Inside a laser collimator, a lens is pressed on its seat through an O-ring. Your part passes the pressure on from the fibre socket, which screws into the tube's other end.

From the lens's upper face as datum: the O-ring, 17 x 1.5 mm, lies on the lens and should be squeezed to 1.2 mm. The socket's flat end, a ring of 16 mm bore and 24 mm outside, comes to rest at 44 mm. The tube's bore is 20.1 mm, widening to 23 mm from 39 mm up.

A laser beam of up to 9 mm runs through the middle, at 1,500 W and 1064 nm, and stray light must not be thrown back into it. The O-ring pushes back with roughly 100 N. No dust or chips are allowed. We need 200 a year.

The length sets the O-ring's squeeze: 44 − 1.2 = 42.8 mm. A plain sleeve, faced at both ends, keeps that one size under control, so it is turned from 6061-T6 bar.

The outside is 20 mm, 0.1 mm under the tube's bore, so it slides in by hand and still presses squarely. The bore is 17 mm. That matches the O-ring's inside and leaves 4 mm all round the beam.

The remaining wall of 1.5 mm has 87 mm² of section, and 100 N gives about 1 MPa. The socket's end covers the full width of the wall.

The outer edge at the O-ring's end is broken by 0.3 mm, which leads the sleeve into the bore without shaving it. The sleeve is anodised black to swallow stray light. The black must come from metal salts, such as nickel or cobalt sulphide: the usual organic dyes look black to the eye, but throw back much of the light at 1064 nm.

The model, in CadQuery:

```python
"""Lens spacer: z = 0 is its end on the O-ring, 1.2 mm above the lens's upper face, and z runs up to the fibre socket."""

import cadquery as cq

SQUEEZED = 1.2
COLLIMATING_LENGTH = 75
COLLIMATOR_L = COLLIMATING_LENGTH - 10
LENS_SEAT = 10


def turned(profile):
    """Revolves (radius, z) points about z."""
    return cq.Workplane("XZ").polyline(profile).close().revolve(360, (0, 0), (0, 1))


LENS_SPACER_L = COLLIMATOR_L - 8 - LENS_SEAT - 3 - SQUEEZED
LENS_SPACER = [(8.5, 0), (9.7, 0), (10, 0.3), (10, LENS_SPACER_L), (8.5, LENS_SPACER_L)]

result = turned(LENS_SPACER)
```
